Inside a fire cannon's cover, which lets spray in, the controller and mains terminals need a dry home. 1,000 a year. Zero is the middle of the underside; x runs forward, y toward the barrel, z up.

- Deck below: four M4 screws at (±105, ±40).
- Mains connector: M20, through the floor at (−88, −15).
- Cable entry frame: 80 × 54 mm, on an upright face at y = 48, centred at x = −70, z = 36. Its M4 screws are 70 × 26 apart; its cables need 46 × 36.
- Circuit board: 150 × 60, centred at (26, 0), six M3 screws 70 and 50 apart.
- Terminal block: two M4 screws 39 apart along y, centred at (−63, −10).
- Earth stud: M4 at (−90, 18).

A flat lid with a gasket closes the top. The room is 230 × 98 × 72 mm without the lid. The board gives off 7 W, and there is no fan.

Metal walls carry heat out, so the box is an A356 gravity die casting, 224 × 94 × 66 mm. Its skin is about 0.084 m², so at 8 W/m²K the 7 W warm it by some 10 K. Metal round mains terminals must be earthed: the earth wire that comes in through the mains connector is led to the stud, and grounds the box there.

It is cast floor up, with 3.5 mm walls and 2° of draft. Underside, rim and the entry frame's pad are milled, since all three are seats. The pad stands at least 1 mm proud of the wall, so the cutter reaches only the pad.

Eight columns, 9 mm square, stand along the long walls at 70 mm pitch. Their tops take the lid's screws. The four end ones also take the deck's screws from below, in blind holes, so no screw pierces the sealed room.

Tapered bosses carry the board at z = 11.5 mm, and the terminal block and earth stud at z = 14 mm. Apart from the lid's mouth, the only openings are the connector's 20.2 mm hole and the entry window.

The model, in build123d:

```python
"""Electronics box."""

import functools
import math
from build123d import *

CAST_STOCK = 1.5
CAST_DRAFT = 2
SWIVEL_SCREW = 5
TAP_DEPTH, TAP_HOLE_DEPTH = 10.5, 12  # defaults of tapped_hole, for M5; this box has no M5 holes
SMALL_TAP = (9, 10.5)
GLAND_HOLE = 20.2
BOARD_SCREW = 3
MAIN_PITCH = (70, 50)
MAIN_HOLES = [(i * MAIN_PITCH[0], j * MAIN_PITCH[1] / 2) for i in (-1, 0, 1) for j in (-1, 1)]
BOX_SIZE = (224, 94, 66)
BOX_WALL = 3.5
BOX_R = 7
BOX_SCREW = 4
BOX_COLUMN, BOX_PITCH = 9, (70, 80)
BOX_COLUMNS = [(i * BOX_PITCH[0] / 2, j * BOX_PITCH[1] / 2) for i in (-3, -1, 1, 3) for j in (-1, 1)]
BOX_FEET = BOX_COLUMNS[:2] + BOX_COLUMNS[-2:]
MAIN_AT, MAIN_LIFT, MAIN_BOSS_D, MAIN_TAP = (26, 0), 11.5, 7, (6, 7)
BLOCK_AT, BLOCK_LIFT, BLOCK_BOSS_D = (-63, -10), 14, 9
BLOCK_PITCH = 39
EARTH_AT = (-90, 18)
INLET_AT = (-88, -15)
ENTRY_X, ENTRY_Z, ENTRY_FACE = -BOX_PITCH[0], 36, 48  # the split frame that takes the leads in with their plugs on
ENTRY_SIZE, ENTRY_WINDOW, ENTRY_PITCH = (80, 54, 14), (46, 36), (BOX_PITCH[0], 26)
LOW = (Align.CENTER, Align.CENTER, Align.MIN)


def tan(degrees):
    return math.tan(math.radians(degrees))


def chamfered(corners):
    """The (diameter, z) corners of an outline, with each chamfer worked in."""
    points = []
    for k, (d, z, *size) in enumerate(corners):
        if not size:
            points.append((d, z))
            continue
        for other in (corners[k - 1], corners[(k + 1) % len(corners)]):
            share = size[0] / math.hypot((other[0] - d) / 2, other[1] - z)
            points.append((d + (other[0] - d) * share, z + (other[1] - z) * share))
    return points


def half_section(corners, rounded=(), radius=0):
    """Half the section of a round piece, in the XZ plane."""
    with BuildSketch(Plane.XZ) as section:
        Polygon(*[(d / 2, z) for d, z in chamfered(corners)], align=None)
        if rounded:
            fillet([v for v in section.vertices() if any(math.dist((2 * v.X, v.Y), p) < 0.01 for p in rounded)], radius)
    return section.sketch


def grid(pitch_x, pitch_y, at=(0, 0)):
    return [(at[0] + i * pitch_x / 2, at[1] + j * pitch_y / 2) for i in (-1, 1) for j in (-1, 1)]


def blind_thread(d, pitch, depth, drilled):
    """Half the section of a tapped hole that enters at z = 0, with the drill's point."""
    core = d - pitch
    return half_section([(0, 0), (d, 0), (d, -depth), (core, -depth), (core, -drilled), (0, -drilled - core / 2 / tan(70))])


@functools.cache
def tapped_hole(d=SWIVEL_SCREW, pitch=0.8, depth=TAP_DEPTH, drilled=TAP_HOLE_DEPTH):
    with BuildPart() as hole:
        revolve(blind_thread(d, pitch, depth, drilled), Axis.Z)
    return hole.part


def shifted(spots, by):
    return [(x + by[0], y + by[1]) for x, y in spots]


MAIN_POSTS = shifted(MAIN_HOLES, MAIN_AT)
BLOCK_SCREWS = shifted([(0, -BLOCK_PITCH / 2), (0, BLOCK_PITCH / 2)], BLOCK_AT)
BOX_RIM = Plane.XY.offset(BOX_SIZE[2] + CAST_STOCK)
ENTRY_PAD = Plane((ENTRY_X, ENTRY_FACE, ENTRY_Z), x_dir=(-1, 0, 0), z_dir=(0, 1, 0))  # x rearward, y upward


def box_outside():
    """The box as it leaves the die, with stock on rim, underside and the entry frame's pad."""
    length, width, height = BOX_SIZE
    deep = height + 2 * CAST_STOCK
    with BuildPart() as outside:
        with BuildSketch(BOX_RIM):
            RectangleRounded(length, width, BOX_R)
        extrude(amount=-deep, taper=CAST_DRAFT)
        with BuildSketch(BOX_RIM):
            with Locations((ENTRY_X, ENTRY_FACE + 1 + deep * tan(CAST_DRAFT))):
                RectangleRounded(ENTRY_SIZE[0] + 2, 20, 3, align=(Align.CENTER, Align.MAX))
        extrude(amount=-deep, taper=CAST_DRAFT)
    return outside.part


def box_room():
    """The inside, between eight columns and over the bosses for board, terminal block and earth stud."""
    length, width, height = BOX_SIZE
    with BuildPart() as room:
        with BuildSketch(BOX_RIM) as mouth:
            Rectangle(length - 2 * BOX_WALL, width - 2 * BOX_WALL)
            with Locations(*BOX_COLUMNS):
                Rectangle(BOX_COLUMN, BOX_COLUMN, mode=Mode.SUBTRACT)
            fillet(mouth.vertices(), 3.9)
        extrude(amount=BOX_WALL - height - CAST_STOCK, taper=CAST_DRAFT)
        fillet(room.edges().group_by(Axis.Z)[0], 1.5)
        for spots, d, lift in ((MAIN_POSTS, MAIN_BOSS_D, MAIN_LIFT), ([*BLOCK_SCREWS, EARTH_AT], BLOCK_BOSS_D, BLOCK_LIFT)):
            with Locations(*spots):
                Cone(d / 2 + lift * tan(2 * CAST_DRAFT), d / 2, lift, align=LOW, mode=Mode.SUBTRACT)
    return room.part


length, width, height = BOX_SIZE
small = tapped_hole(BOX_SCREW, 0.7, *SMALL_TAP)
with BuildPart() as box:
    add(box_outside())
    add(box_room(), mode=Mode.SUBTRACT)
    Box(2 * length, 2 * ENTRY_FACE, height, align=LOW, mode=Mode.INTERSECT)
    with BuildSketch(ENTRY_PAD):
        RectangleRounded(*ENTRY_WINDOW, 5)
    extrude(amount=-2 * BOX_WALL - 1, mode=Mode.SUBTRACT)
    with Locations(INLET_AT):
        Cylinder(GLAND_HOLE / 2, BOX_WALL + 1, align=LOW, mode=Mode.SUBTRACT)
    with Locations(*[(x, y, height) for x, y in BOX_COLUMNS], *[Location((x, y, 0), (180, 0, 0)) for x, y in BOX_FEET],
                   *[ENTRY_PAD.location * Pos(at) for at in grid(*ENTRY_PITCH)], *[(x, y, BLOCK_LIFT) for x, y in (*BLOCK_SCREWS, EARTH_AT)]):
        add(small, mode=Mode.SUBTRACT)
    with Locations(*[(x, y, MAIN_LIFT) for x, y in MAIN_POSTS]):
        add(tapped_hole(BOARD_SCREW, 0.5, *MAIN_TAP), mode=Mode.SUBTRACT)

result = box.part
```
